Joins a child's prosthetic hand to its forearm and lets the hand be turned by hand. z runs from the palm's face toward the elbow.

- Palm: a 19.2 mm socket, 2.1 deep, and three M2.5 inserts on a 12.7 mm radius.
- A grooved ring 13.7 wide lies between palm and forearm. Its bore is 19.2, with a recess 36.3 across and 4 deep on the elbow side.
- Forearm: a plain bush, 20 in bore, from z = 13.8 to 28.8. Behind it, from 29.7, a nut M20 × 1 that must seat on this part's end at z = 37.
- A 16 mm shuttle slides through the middle.
- Two sprung 3 mm balls in the forearm, 14 N each, at radius 15.8 and 60 degrees apart, should hold the hand about every 30 degrees over 180 degrees.
- A 3 mm stop pin, to be carried at radius 15.6, takes 3 N m.
- 50 N across the palm at z = −55. Sweat; 300 a year.

The shuttle needs a bore of 16.5 mm and the bush allows 20 outside, so this is a thin tube with a flange, and it wants metal. At the flange the palm load bends it with 50 × 69 = 3,450 N mm; over a section modulus of 405 mm³ that is 8.5 MPa, easy for 6061-T6.

The journal is 19.88 mm for play in the bush, and its last 8 mm carry the M20 × 1 thread up to the end that the nut seats on. In front, a 19 mm pilot centres ring and palm.

The flange is 36 mm across and 4 thick, to fill the ring's recess. Its screw heads are sunk 2.7 mm, so they pass under the forearm. Nine dimples of 120 degrees stand 30 degrees apart; with the balls 60 degrees apart, both find one at every step of the half turn. The stop pin is pressed into a 2.97 mm hole.

It is turned from both ends, drilled on the mill and hard-anodised, since balls, bush and shuttle all rub on it. The thread and the stop pin's hole are masked: a coat 0.05 mm thick, half of it growth, would close the hole to 2.92 mm and add 0.1 mm to the thread's pitch diameter, and the nut could jam.

CAD program (CadQuery, mm):

```python
"""Wrist spigot."""

import math
import cadquery as cq

DOWEL_D = 3
RING_W = 13.7
PILOT_D, PILOT_IN, FLANGE_D, FLANGE_T = 19, 2, 36, 4
JOURNAL_D = 20
SPIGOT_BORE = 16.5
SPIGOT_END = 37
WRIST_SCREW_R, WRIST_SCREW_ANGLES, WRIST_SCREW_BORE, WRIST_SCREW_SINK = 12.7, (105, 225, 345), 5, 2.7
DETENT_R = 15.8
DIMPLE_D = 2.6
DIMPLE_CONE = 120
DIMPLE_STEP = 30
DIMPLE_COUNT = 9
WRIST_STOP_R = 15.6
WRIST_STOP_ANGLE = 270
JOURNAL_PLAY = 0.12
METAL_PRESS = 0.03
LEAD_IN = 0.4
THREAD_LEAD = 0.7
CLEAR = {2: 2.4, 2.5: 2.9, 3: 3.4}  # ISO 273


def polar(r, degrees):
    return r * math.cos(math.radians(degrees)), r * math.sin(math.radians(degrees))


DIMPLE_DEPTH = DIMPLE_D / 2 / math.tan(math.radians(DIMPLE_CONE / 2))


def dimple_angles():
    return [90 + (k - DIMPLE_COUNT // 2) * DIMPLE_STEP for k in range(DIMPLE_COUNT)]


def spigot_profiles():
    """(r, z) from each end to the flange: the side with the thread, and the side with the pilot."""
    journal, pilot = (JOURNAL_D - JOURNAL_PLAY) / 2, PILOT_D / 2
    return ([(journal - THREAD_LEAD, SPIGOT_END), (journal, SPIGOT_END - THREAD_LEAD), (journal, RING_W), (FLANGE_D / 2, RING_W)],
            [(pilot - LEAD_IN, -PILOT_IN), (pilot, LEAD_IN - PILOT_IN), (pilot, RING_W - FLANGE_T), (FLANGE_D / 2, RING_W - FLANGE_T)])


rear, front = spigot_profiles()
flange_top = cq.Workplane("XY", origin=(0, 0, RING_W))
dimple = cq.Solid.makeCone(0, DIMPLE_D / 2, DIMPLE_DEPTH, pnt=cq.Vector(0, 0, -DIMPLE_DEPTH))

result = (
    cq.Workplane("XZ")
    .polyline([(SPIGOT_BORE / 2, SPIGOT_END), *rear, *front[::-1], (SPIGOT_BORE / 2, -PILOT_IN)])
    .close()
    .revolve(360, (0, 0, 0), (0, 1, 0))
    .copyWorkplane(flange_top)
    .pushPoints([polar(WRIST_SCREW_R, a) for a in WRIST_SCREW_ANGLES])
    .cboreHole(CLEAR[2.5], WRIST_SCREW_BORE, WRIST_SCREW_SINK, FLANGE_T + 1)
    .copyWorkplane(flange_top)
    .pushPoints([polar(DETENT_R, a) for a in dimple_angles()])
    .eachpoint(lambda loc: dimple.moved(loc), True, combine="cut")
    .copyWorkplane(flange_top)
    .pushPoints([polar(WRIST_STOP_R, WRIST_STOP_ANGLE)])
    .hole(DOWEL_D - METAL_PRESS, RING_W)
)
```
